We need the equipment floor of a survey drone. Datum: rear face of the front bulkhead, on the centreline; x to the left, y aft.

- Bulkheads: slots for tabs 30 mm wide at x 0 in the front one, and at x ±50 in the rear one, whose front face is at y 314. Both are 4 mm thick. A third supports the floor from below at y 162.
- Body's half width at the floor's underside: 63 mm at y 0, 80 at y 45, 97 from y 120.
- Camera: on four M4 rubber mounts at x ±64, y 79 and 131. Its 58 mm lens reaches through at y 105, and a 60 mm window ring must pass down there.
- Battery: 130 x 50 mm at y 31.5, 1.4 kg, held by two 16 mm straps at x ±32.
- Boxes: M3 fixings at x -81 and 5, y 235, and at x 16 and 60, y 240.
- Antenna: 6.35 mm thread at x 72, y 225.

Payload is 3.5 kg, landings 5 g. Twelve a year.

All the equipment is fixed from above, so the floor is one flat sheet with its hole pattern cut in. Laser-cut aircraft plywood, 4 mm thick, gives this without tooling.

The half width grows from 52 mm at the front to 88 mm, following the body with room to spare. Three tabs locate the sheet in the bulkheads.

The lens hole is 64 mm: the 60 mm ring passes and the lens has 3 mm all round. This is the weakest section. With the whole payload there at 5 g, plus the battery, bending is about 7.1 N m. Over 105 mm of remaining width, that is 7,100 / 281 = 25 MPa, which birch plywood carries along its face grain. Across it a thin sheet is several times weaker, so the face grain must run fore and aft.

Holes of 5.5 and 4.2 mm take tee nuts from below, so one person can drive the screws. Four slots pass the battery straps. Two long slots open the floor under the boxes.

The model, in build123d:

```python
"""Payload floor. y is the drone's own: the datum, the front bulkhead's rear face, lies at y = -440. z = 0 is the upper face."""

from collections import namedtuple
from build123d import *

FRAME_T = 4
FRONT_FRAME_Y = -442
BAY_FRAME_Y = -124
WINDOW_Y = -335
BEZEL_D = 60
RADOME_AT = (72, -215)
Unit = namedtuple("Unit", "length width height x y ports ribs", defaults=(0, 0))
CAMERA, COMPUTER, POWER_UNIT = Unit(110, 76, 105, 0, WINDOW_Y, 1), Unit(76, 124, 50, -38, -205, 4, 9), Unit(34, 110, 40, 38, -200, 5, 4)  # on the floor
CAMERA_EARS = [(x, y) for x in (-64, 64) for y in (-26, 26)]
BATTERY, STRAP_X, STRAP_W = Unit(130, 50, 104, 0, -408.5), 32, 16  # as far forward as it goes, against engine and tail
UNIT_EAR = 5
NUT_HOLE = 4.2
CUT = Mode.SUBTRACT
LEFT, RIGHT = SIDES = (1, -1)
FLOOR_TAB = 30
FLOOR_HALF = 88


def unit_ears(unit):
    """Where a bought box is screwed down."""
    return [(unit.x + s * (unit.length / 2 + UNIT_EAR), unit.y) for s in SIDES]


FLOOR_NUTS, DAMPERS = [at for unit in (COMPUTER, POWER_UNIT) for at in unit_ears(unit)], [(CAMERA.x + x, CAMERA.y + y) for x, y in CAMERA_EARS]

front, rear = FRONT_FRAME_Y + FRAME_T / 2, BAY_FRAME_Y - FRAME_T / 2
edge = [(52, front), (72, -395), (FLOOR_HALF, -320), (FLOOR_HALF, rear)]
with BuildPart() as floor:
    with BuildSketch():
        Polygon(*edge, *[(-x, y) for x, y in edge[::-1]], align=None)
        with Locations((0, front), *[(s * 50, rear) for s in SIDES]):
            Rectangle(FLOOR_TAB, 2 * FRAME_T)
        with Locations((0, WINDOW_Y)):
            Circle((BEZEL_D + 4) / 2, mode=CUT)
        with Locations((COMPUTER.x, COMPUTER.y), (POWER_UNIT.x, POWER_UNIT.y)):
            SlotOverall(90, 22, rotation=90, mode=CUT)
        with Locations(RADOME_AT):
            Circle(6.5 / 2, mode=CUT)  # SMA port
        with Locations(*[(a * STRAP_X, BATTERY.y + b * (BATTERY.width / 2 + 0.75)) for a in SIDES for b in SIDES]):
            Rectangle(STRAP_W + 2, FRAME_T, mode=CUT)
        with Locations(*FLOOR_NUTS):
            Circle(NUT_HOLE / 2, mode=CUT)
        with Locations(*DAMPERS):
            Circle(5.5 / 2, mode=CUT)
    extrude(amount=-FRAME_T)

result = floor.part
```
